The middle housing of a small geared servo, between two covers of about 41.3 x 20.7 mm. 200,000 a year. Heights z run from the servo's underside, x from its middle.

- Spans z 7.8 to 29.1; passes a 42 x 21.2 mm opening.
- Motor, 17 x 16 mm, hangs at x -9.7: face at z 20.0, 4.5 mm boss, M1.6 threads at y ±5, pinion up to z 24.8.
- Fixed 1.5 mm pin at x -0.7; its gear, 15.4 mm across, drops in to z 23.5 and meets the pinion.
- Fixed 1.2 mm pin at x -9.7; its gear stands at z 28.3 and has a 7 mm hollow beneath.
- Bearing, 5 mm bore, at x 10.3, z 25.5 to 28.0: 58 N sideways, 40 N down.
- Trimmer body from x 13.4, top at z 22.7, turned through the end wall at z 17.8.
- Circuit board, top at z 4.0, free end 14.4 mm wide.
- Four 2 mm screws at x ±18.1, y ±7.8.
- The lead's rubber strain relief, at the trimmer's end: its 5.2 mm neck is pinched under the end wall at z 7.8, and its inner flange, 10.2 mm wide, reaches up to z 9.3 inside.

Motor below and gears above call for a deck across a tube open at both ends. That moulds in ABS with a straight pull and one slide, for the trimmer's 4.2 mm hole. The deck is 1.3 mm thick and the walls 1.1 to 1.3 mm, with 0.55 degrees of draft because the walls are deep.

The deck lies at z 22.3 and steps up to 24.4 over the trimmer. The short pin belongs where the pinion turns, so a bridge spans the pinion and carries the pin's seat; its front is cut away for the first gear. Both pins are pressed 0.02 mm tight, 2.7 and 2.4 mm deep.

The bearing sits on a hollow post with a 5.6 mm shoulder. Bent from the deck up, 58 N x 4.45 mm gives 16 MPa. The post's stem backs the trimmer with 0.1 mm of room.

Two fingers reach down past the board's free end. Corner columns take the screws, and a lip on top locates the upper cover.

CAD program (CadQuery, mm):

```python
"""Middle case."""

from math import radians, tan
import cadquery as cq

LENGTH, WIDTH, CORNER = 41.3, 20.7, 1.9
LOWER_SEAM = 7.8
UPPER_SEAM = 29.1
WALL = 1.3
DRAFT, DEEP_DRAFT = 1, 0.55  # hood, pinion room and post bore; walls, guides and screw holes
PLAY = 0.1  # at thrust faces, over the lips and at the board's guides
FIT = 0.02  # play of the lips and the plain round push seats; their steel is lapped to size after the first shots
LEAD_IN, INSIDE_R = 0.3, 0.4
SEAM_BREAK = 0.15  # the middle case's edges are broken at both seams
LIP_T, LIP_H = 0.6, 0.7  # at both seams a lip on the lower shell lies in a rebate of the upper one
SCREW_X, SCREW_Y = 18.1, 7.8
COLUMN_R, COLUMN_GAP = 2.1, 0.6  # corner columns round the case screws; lips and rims stop short of them
SCREW_D = 2
SCREW_CLEAR_D = 2.2
DECK, SHELF = 22.3, 24.4  # the deck steps up over the trimmer; the step braces the output's post
TRIM_Z, TRIM_HOLE_D = 17.8, 4.2
HOOD_D, HOOD_CEILING, HOOD_T, HOOD_TOP = 6.4, 25.1, 0.9, 28.2  # bridge over the motor's pinion
HOOD_FRONT = 1.25  # gear 1 drops past this face on to its pin
PIN_BOSS_D = 4.0
POST_SHOULDER_D, POST_BORE_D, STEM_D = 5.6, 3.0, 6.0  # the post's stem under the shelf backs the trimmer
GUIDE_X, GUIDE_T, GUIDE_Y, GUIDE_W = 13.6, 0.9, 7.3, 1.4  # two fingers take the board's free end between them
GUIDE_TIP, GUIDE_LEAD_IN, GUIDE_SHOULDER = 2.2, 0.7, 0.8
PINION_1, WHEEL_1 = (0.3, 10, 20, 0.4, 3.84, 2.49), (0.3, 50, 20, -0.5, 15.36, 14.0)
OUTPUT_X, OUTPUT_CENTRES = 10.3, 11.0
MIDDLE_X = OUTPUT_X - OUTPUT_CENTRES
MOTOR_X = MIDDLE_X - PINION_1[0] * (PINION_1[1] + WHEEL_1[1]) / 2
GEAR_1_Z = 23.5
LONG_PIN_D = 1.5
LONG_PIN_Z = 20.7
SHORT_PIN_D = 1.2
SHORT_PIN_Z = 25.8
PIN_PRESS = 0.02
LOWER_BEARING = (5, 8, 2.5)
LOWER_BEARING_Z = 25.5
MOTOR_LENGTH = 16
MOTOR_FACE = 20.0
MOTOR_BOSS_D = 4.5
MOTOR_BOSS_H = 1.6
MOTOR_SCREW_Y = 5
MOTOR_SCREW_CLEAR_D = 1.9
MOTOR_PAD_D = 3.8
BOARD_T = 0.8
BOARD_GAP = 2 * PLAY
BOARD_TOP = MOTOR_FACE - MOTOR_LENGTH
BOARD_Z = BOARD_TOP - BOARD_T
SCREWS = [(sx * SCREW_X, sy * SCREW_Y) for sx in (-1, 1) for sy in (-1, 1)]
MOTOR_SCREWS = [(MOTOR_X, side * MOTOR_SCREW_Y) for side in (-1, 1)]


def lean(height, angle):
    """How far a wall of that height leans at that angle."""
    return height * tan(radians(angle))


def room(inset, column=COLUMN_R, corner=0.5):
    """The plan of the case's inside: so far in from the outer faces, and clear of the corner columns."""
    x, y = LENGTH / 2 - inset, WIDTH / 2 - inset
    u, v = SCREW_X - column, SCREW_Y - column
    outline = [(x, -v), (x, v), (u, v), (u, y), (-u, y), (-u, v),
               (-x, v), (-x, -v), (-u, -v), (-u, -y), (u, -y), (u, -v)]
    plan = cq.Face.makeFromWires(cq.Wire.makePolygon([cq.Vector(px, py, 0) for px, py in outline], close=True))
    plan = plan.fillet2D(column, [p for p in plan.Vertices() if abs(p.X) < SCREW_X and abs(p.Y) < SCREW_Y])
    return plan.fillet2D(corner, [p for p in plan.Vertices() if abs(p.X) > SCREW_X + 0.1 or abs(p.Y) > SCREW_Y + 0.1])


def drafted(plan, height):
    """The plan drawn up from z = 0 with walls that lean in."""
    return cq.Workplane("XY").add(plan).extrude(height, taper=DEEP_DRAFT)


def frame(z, height, outer, inner, column, lead_end=True):
    """Straight strips along the walls, between two insets, that stop short of the corner columns."""
    middle, thickness = (outer + inner) / 2, inner - outer
    x, y = LENGTH / 2 - middle, WIDTH / 2 - middle
    return (
        cq.Workplane("XY", origin=(0, 0, z))
        .pushPoints([(0, -y), (0, y)])
        .rect(2 * (SCREW_X - column), thickness)
        .pushPoints([(-x, 0), (x, 0)] if lead_end else [(-x, 0)])
        .rect(thickness, 2 * (SCREW_Y - column))
        .extrude(height)
    )


def lip():
    return frame(UPPER_SEAM, LIP_H, WALL - LIP_T, WALL, COLUMN_R + COLUMN_GAP + PLAY)


def rebate():
    return frame(LOWER_SEAM, LIP_H + PLAY, WALL - LIP_T - FIT, WALL + LIP_T, COLUMN_R + COLUMN_GAP, lead_end=False)


def at_outer_inset(edge, inset):
    """Whether a frame's edge lies at its outer inset."""
    centre = edge.Center()
    return min(LENGTH / 2 - abs(centre.x), WIDTH / 2 - abs(centre.y)) < inset + 0.01


def turned(points, x=0):
    """The profile of radii and heights, revolved about the upright axis at x."""
    return cq.Workplane("XZ", origin=(x, 0, 0)).polyline(points).close().revolve(360, (0, 0, 0), (0, 1, 0))


def bore(d, depth, lead_in=LEAD_IN, taper=0.0):
    """A hole's room from its mouth at z = 0 upward, with a lead-in chamfer."""
    return turned([(0, 0), (d / 2 + lead_in, 0), (d / 2, lead_in), (d / 2 - lean(depth - lead_in, taper), depth), (0, depth)])


def motor_room():
    """The middle case's inside, from the lower seam to the deck and the shelf."""
    step = (
        cq.Workplane("XY")
        .box(LENGTH, WIDTH, SHELF - DECK, centered=(False, True, False))
        .translate((OUTPUT_X + WALL / 2 - LENGTH, 0, DECK - WALL))
    )
    return (
        drafted(room(WALL), SHELF - WALL - LOWER_SEAM)
        .faces(">Z").edges().fillet(INSIDE_R)
        .translate((0, 0, LOWER_SEAM))
        .cut(step)
        .edges()
        .filter(lambda e: abs(e.Center().z - DECK + WALL) < 0.01 and e.Center().x < OUTPUT_X)
        .fillet(INSIDE_R)
    )


def gear_well():
    """The middle case's inside, from the deck and the shelf to the upper seam."""
    step = (
        cq.Workplane("XY")
        .box(LENGTH, WIDTH, SHELF - DECK, centered=(False, True, False))
        .translate((OUTPUT_X - WALL / 2, 0, DECK))
    )
    return (
        drafted(room(WALL, column=SCREW_D), UPPER_SEAM - DECK)
        .faces(">Z").edges().fillet(INSIDE_R)
        .rotate((0, 0, 0), (1, 0, 0), 180)
        .translate((0, 0, UPPER_SEAM))
        .cut(step)
        .edges()
        .filter(lambda e: abs(e.Center().z - SHELF) < 0.01 and e.Center().x > OUTPUT_X)
        .fillet(INSIDE_R)
    )


def pinion_room():
    """The pilot of the motor's boss, and above it the room under the hood."""
    r, pilot_top = (MOTOR_BOSS_D + FIT) / 2, MOTOR_FACE + MOTOR_BOSS_H + 0.1
    return turned([(0, MOTOR_FACE), (r + LEAD_IN, MOTOR_FACE), (r, MOTOR_FACE + LEAD_IN), (r, pilot_top),
                   (r - lean(HOOD_CEILING - pilot_top, DRAFT), HOOD_CEILING), (0, HOOD_CEILING)], MOTOR_X)


def hood():
    """The bridge over the motor's pinion with the short pin's boss, cut away toward gear 1."""
    bridge = cq.Workplane("XY")
    for d, top in ((HOOD_D, HOOD_CEILING + HOOD_T), (PIN_BOSS_D, HOOD_TOP)):
        cone = cq.Solid.makeCone(d / 2, d / 2 - lean(top - DECK, DRAFT), top - DECK, cq.Vector(MOTOR_X, 0, DECK))
        bridge = bridge.union(cq.Workplane(obj=cone)) if bridge.objects and bridge.solids().size() else cq.Workplane(obj=cone)
    front = MOTOR_X + HOOD_FRONT
    kept = (
        cq.Workplane("XZ")
        .polyline([(MOTOR_X - HOOD_D, DECK), (front, DECK),
                   (front - lean(HOOD_TOP - DECK, DEEP_DRAFT), HOOD_TOP), (MOTOR_X - HOOD_D, HOOD_TOP)])
        .close()
        .extrude(HOOD_D, both=True)
    )
    return bridge.intersect(kept)


def board_guides():
    """A rib on each side wall. Its shoulder lies over the board, and its finger reaches down past the board's edge."""
    shoulder, rebate_top, root = BOARD_TOP + BOARD_GAP, LOWER_SEAM + LIP_H + PLAY, SHELF - WALL
    inner, outer, wall = GUIDE_Y - GUIDE_SHOULDER, GUIDE_Y + GUIDE_W, (WIDTH - WALL) / 2
    tip_t = GUIDE_T / 2
    root_t = tip_t + lean(root - GUIDE_TIP, DEEP_DRAFT)
    rib = (
        cq.Workplane("XZ")
        .polyline([(GUIDE_X - tip_t, GUIDE_TIP), (GUIDE_X + tip_t, GUIDE_TIP), (GUIDE_X + root_t, root), (GUIDE_X - root_t, root)])
        .close()
        .extrude(WIDTH / 2, both=True)
    )
    return (
        cq.Workplane("YZ")
        .polyline([(GUIDE_Y + GUIDE_LEAD_IN, GUIDE_TIP), (outer - LEAD_IN / 2, GUIDE_TIP), (outer, rebate_top), (wall, rebate_top), (wall, root),
                   (inner - lean(root - shoulder, DEEP_DRAFT), root), (inner, shoulder), (GUIDE_Y, shoulder), (GUIDE_Y, BOARD_Z)])
        .close()
        .extrude(LENGTH / 2)
        .intersect(rib)
        .mirror("XZ", union=True)
    )


underside, waist = DECK - WALL, (LOWER_SEAM + UPPER_SEAM) / 2
case = (
    cq.Workplane("XY", origin=(0, 0, LOWER_SEAM))
    .placeSketch(cq.Sketch().rect(LENGTH, WIDTH).vertices().fillet(CORNER))
    .extrude(UPPER_SEAM - LOWER_SEAM, taper=DEEP_DRAFT)
    .faces("<Z or >Z").edges().chamfer(SEAM_BREAK)
    .cut(motor_room())
    .cut(gear_well())
)
# Rebate for the bottom cover's lip, left out over the strain relief, and the lip that locates the top cover
case = (
    case.cut(rebate())
    .union(lip())
    .faces(">Z").edges()
    .filter(lambda e: at_outer_inset(e, WALL - LIP_T))
    .chamfer(LEAD_IN)
)
case = case.union(board_guides())
# Pads under the deck that the motor is screwed against
pads = (
    cq.Workplane("XY", origin=(0, 0, MOTOR_FACE))
    .moveTo(MOTOR_X, 0).circle(HOOD_D / 2).extrude(underside - MOTOR_FACE)
    .moveTo(MOTOR_X, 0).slot2D(2 * MOTOR_SCREW_Y + MOTOR_PAD_D, MOTOR_PAD_D, 90).extrude(underside - MOTOR_FACE)
    .moveTo(MIDDLE_X, 0).circle(PIN_BOSS_D / 2).extrude(underside - MOTOR_FACE)
)
case = case.union(pads).union(hood()).cut(pinion_room())
case = case.cut(
    cq.Workplane("XY", origin=(0, 0, MOTOR_FACE))
    .pushPoints(MOTOR_SCREWS)
    .circle(MOTOR_SCREW_CLEAR_D / 2)
    .extrude(DECK - MOTOR_FACE)
)
# Thrust boss of gear 1 and the press seats of both pins
case = case.union(cq.Workplane("XY", origin=(MIDDLE_X, 0, DECK)).circle(PIN_BOSS_D / 2).extrude(GEAR_1_Z - PLAY - DECK))
for x, d, mouth, floor in ((MIDDLE_X, LONG_PIN_D, GEAR_1_Z - PLAY, LONG_PIN_Z), (MOTOR_X, SHORT_PIN_D, HOOD_TOP, SHORT_PIN_Z)):
    pin_seat = bore(d - PIN_PRESS, mouth - floor, lead_in=0.2)
    case = case.cut(pin_seat.rotate((0, 0, 0), (1, 0, 0), 180).translate((x, 0, mouth)))
# Hollow post with the lower bearing's seat, and its stem with a lead-in for the trimmer
seat, top, stem = (LOWER_BEARING[0] - FIT) / 2, LOWER_BEARING_Z + LOWER_BEARING[2], STEM_D / 2
post = turned([(0, underside), (stem - LEAD_IN, underside), (stem, underside + LEAD_IN), (stem, SHELF - WALL), (POST_SHOULDER_D / 2, SHELF - WALL),
               (POST_SHOULDER_D / 2, LOWER_BEARING_Z), (seat, LOWER_BEARING_Z), (seat, top - LEAD_IN), (seat - LEAD_IN, top), (0, top)], OUTPUT_X)
case = case.union(post).cut(bore(POST_BORE_D, top - underside, lead_in=0.1, taper=DRAFT).translate((OUTPUT_X, 0, underside)))
# Holes of the case screws, cored from both ends, and the trimmer's hole
mouth_r = SCREW_CLEAR_D / 2 + lean(waist - LOWER_SEAM, DEEP_DRAFT)
screw_hole = turned([(0, LOWER_SEAM), (mouth_r, LOWER_SEAM), (SCREW_CLEAR_D / 2, waist), (mouth_r, UPPER_SEAM), (0, UPPER_SEAM)])
for x, y in SCREWS:
    case = case.cut(screw_hole.translate((x, y, 0)))
case = case.cut(cq.Workplane("YZ", origin=(LENGTH / 2, 0, TRIM_Z)).circle(TRIM_HOLE_D / 2).extrude(-2 * WALL))

result = case
```
